- One of thirteen parallel wires on which the dishes in a sink basket stand; it also forms a strip of the front and back walls.
- Datum: basket's front edge (y 0) and sink floor (z 0), in mm.
- Below it lie cross wires with their tops at z 16. The widest gap between them is from y 142.8 to 262.8, centre to centre.
- Two loops of 4 mm wire pass outside its ends. Their inner faces are at y 4 and 411 (z 121), and y 10.3 and 404.7 (z 49). At the front they run straight across; at the back they bulge in an arc of 118 mm centre-line radius, centred 65.1 mm to the side of this wire.
- Nothing may stand above the upper loop's top, at z 123.
- Load: 8 N, its share of 10 kg of dishes, at worst all in the middle of the widest gap. The whole floor, cross wires included, may sag 3 mm.
- Two in each basket, so 40,000 a year.
- Hot water, detergent, food; 75 °C.

Sag settles the thickness. Over the 120 mm gap, 8 N bends a 2.5 mm steel wire by 8 × 120³ / (48 × 195,000 × 1.92) = 0.8 mm. A 2 mm wire would give 1.9 mm and leave little of the 3 mm for the cross wires. The stress is 8 × 120 / 4 / 1.53 = 157 MPa, well under the 450 MPa yield of drawn stainless 304, which also suits food and detergent.

The wire is a plain U: a straight floor run centred at z 17, two bends of 9 mm centre-line radius, and two legs that lean out 5 degrees along the line of the loops. Both legs are alike, so it fits either way round.

The floor run sits slightly into the cross wires, and the legs into the loops, because resistance welding sinks the wires together. A CNC bender makes it in two bends. After welding, the tips are ground level with the upper loop and rounded by 0.5 mm.

The part in FreeCAD (millimetres):

```python
"""Long wire B. Here z 0 is the centre line of its floor run, 17 mm above the sink floor; y 0 is the basket's front edge."""

import FreeCAD as App
import Part
from FreeCAD import Vector
from math import cos, radians, sin, sqrt, tan

LENGTH, HEIGHT = 435, 123
FRAME_D, WIRE_D = 4, 2.5      # loops and heavy cross wires; all other wires
LOOP_SETDOWN = 0.28           # the uprights sink this far into the loops at each weld, and are bent for it
LEAN = 5                      # walls, degrees outward
BEND_R = 9                    # floor to wall, on the centre line
TRIM, TIP_R = 0.3, 0.5        # the tips stand this far above the rim for welding; then they are ground level with it and rounded
RIM_Z, FLOOR_Z = HEIGHT - FRAME_D / 2, 17      # centre lines; the floor is the long wires'
PITCH = 21.7
LONG_ROW = "ABCDEDCBIJKLM"      # left to right; the bulge is centred on E, so B, C and D are each used twice
LONG_X = [(i - len(LONG_ROW) // 2) * PITCH for i in range(len(LONG_ROW))]
NOSE_Y = FRAME_D / 2
BULGE_R = 118
BULGE_X, BULGE_Y = LONG_X[LONG_ROW.index("E")], LENGTH - FRAME_D / 2 - BULGE_R

# Where the legs pass the rim: the straight front and the round bulge
inside = ((FRAME_D + WIRE_D) / 2 - LOOP_SETDOWN) / cos(radians(LEAN))
near = NOSE_Y + inside
far = BULGE_Y + sqrt((BULGE_R - inside) ** 2 - (LONG_X[LONG_ROW.index("B")] - BULGE_X) ** 2)

# Untrimmed tips and floor corners
slope = tan(radians(LEAN))
tip_z = HEIGHT + TRIM - FLOOR_Z
tip_out = slope * (HEIGHT + TRIM - RIM_Z)
foot_in = slope * (RIM_Z - FLOOR_Z)
near_foot, far_foot = near + foot_in, far - foot_in

# Ends of the bends, measured from the floor corners
half_bend = radians(90 - LEAN) / 2
setback = BEND_R * tan(half_bend)
bend_y, bend_z = setback * sin(radians(LEAN)), setback * cos(radians(LEAN))

# Middles of the bends, measured from the ends of the floor run
mid_y, mid_z = BEND_R * sin(half_bend), BEND_R * (1 - cos(half_bend))

near_tip = Vector(0, near - tip_out, tip_z)
near_wall = Vector(0, near_foot - bend_y, bend_z)
near_mid = Vector(0, near_foot + setback - mid_y, mid_z)
near_floor = Vector(0, near_foot + setback, 0)
far_floor = Vector(0, far_foot - setback, 0)
far_mid = Vector(0, far_foot - setback + mid_y, mid_z)
far_wall = Vector(0, far_foot + bend_y, bend_z)
far_tip = Vector(0, far + tip_out, tip_z)

path = Part.Wire([
    Part.LineSegment(near_tip, near_wall).toShape(),
    Part.Arc(near_wall, near_mid, near_floor).toShape(),
    Part.LineSegment(near_floor, far_floor).toShape(),
    Part.Arc(far_floor, far_mid, far_wall).toShape(),
    Part.LineSegment(far_wall, far_tip).toShape(),
])

start = Vector(0, sin(radians(LEAN)), -cos(radians(LEAN)))
profile = Part.Wire([Part.makeCircle(WIRE_D / 2, near_tip, start)])
long_wire = path.makePipeShell([profile], True, False)

# Grind the tips level with the rim and round them
rim_top = HEIGHT - FLOOR_Z
above_rim = Part.makeBox(4 * WIRE_D, 2 * LENGTH, 10, Vector(-2 * WIRE_D, -LENGTH / 2, rim_top))
long_wire = long_wire.cut(above_rim)
tip_edges = [e for f in long_wire.Faces if f.CenterOfMass.z > rim_top - 0.01 for e in f.Edges]
result = long_wire.makeFillet(TIP_R, tip_edges)
Part.show(result)
```
